Removable ABS body panels of a floor scrubber stand off from a steel frame, and at each screw point a spacer bonded behind the panel has to bridge the gap and take the screw. From the frame's face, the panel's flat inner face is 20 mm away and its outer face 24 mm; an M6 x 12 button-head screw with a 10.5 mm head goes in from outside, through an opening in the skin, into a nut behind the frame's 3 mm sheet. The opening is a 17 mm round hole, a 17 x 24 mm slot or, at two slanting corners of each machine, a 20 x 24 mm window cut askew: on the panel's inner face it runs from 8 mm on one side of the screw's axis to 12 mm on the other, and it leaves 16 mm clear in line with the screw. Allow for a 200 N pull on one point and for splashed water; a year's machines take 3,600.

The short screw decides the shape. It must pass the spacer and 3 mm of steel and still fill the nut, so its head has to sit deep inside, near the frame.

I make a round ABS piece 26 mm in diameter and 20 mm long. A 17 mm bore runs down from the panel side and leaves a 4 mm floor with a 6.6 mm hole. The head rests on that floor, and 12 - 4 - 3 = 5 mm of thread reaches the nut. The screw clamps only the floor to the steel, so tightening it does not pull on the panel or the bond.

The ring left at the panel end has an area of 264 mm² inside its chamfer. Behind a 17 x 24 mm slot about 145 mm² of it remains to bond, so a 200 N pull puts 1.4 MPa on the joint; ABS on ABS bonds well. Behind the two askew corner windows only about 70 mm² would remain, nearly all in a strip at most 4.4 mm wide on one side. A pull in line with the screw would act 10 mm beside that strip, and those 2 N m would put over 30 MPa on its edge, more than the glue holds. So I ask the panel's designer to drill 17 mm round holes there instead, square to the panel and centred on the screw; the whole ring then bonds, at 200 / 264 = 0.8 MPa. The spacer is the same at these holes as elsewhere, but none may be bonded behind an askew window. Turning from bar needs no tool and gives square ends, so all panels sit at the same height.

CAD program (CadQuery, mm):

```python
"""Boss."""

import cadquery as cq

CLEAR = {3: 3.2, 4: 4.5, 5: 5.5, 6: 6.6, 8: 9, 10: 11, 2.9: 3.2}
PANEL = 4
STANDOFF, BOSS_D, BOSS_BORE, BOSS_FLOOR = 24, 26, 17, 4

length = STANDOFF - PANEL
through = CLEAR[6]
edge = 0.5

result = (
    cq.Workplane("XY")
    .circle(BOSS_D / 2)
    .extrude(length)
    .edges("%CIRCLE")
    .chamfer(edge)
    .faces(">Z")
    .workplane(origin=(0, 0, length))
    .cboreHole(through, BOSS_BORE, length - BOSS_FLOOR)
)
```
